Four of these hold a drone's lower power board 8 mm above a metal deck, and 200 are needed a year. An M3 screw runs up through a 3.4 mm hole in the deck, the sleeve and a 3.2 mm hole in the board, and is tightened to about 500 N; the hole's centre lies 6 mm from the board's edge, and copper at 44 V runs nearby. The place is dry, and the sleeve must not short the board to the deck.

The sleeve touches both a live board and a metal deck, so it has to insulate. Acetal does that and turns cleanly from bar.

The bore is 3.4 mm, an easy fit on the M3 screw, and the length is the 8 mm the board needs. I set the outside at 7 mm. It then stays 2.5 mm inside the board's edge and leaves a wall of 1.8 mm. The screw's 500 N on the 29 mm² ring gives 17 MPa, well under what acetal bears. The ends are plain and square, so either end can go down. Tumbling takes off the burrs.

The model, in CadQuery:

```python
"""Low sleeve."""

import cadquery as cq

CLEAR = {2.2: 2.5, 2.5: 2.9, 2.9: 3.3, 3: 3.4, 4: 4.5, 5: 5.5}
SLEEVES = (8, 20)

bore, d, length = CLEAR[3], 7, SLEEVES[0]

result = cq.Workplane("XY").circle(d / 2).circle(bore / 2).extrude(length)
```
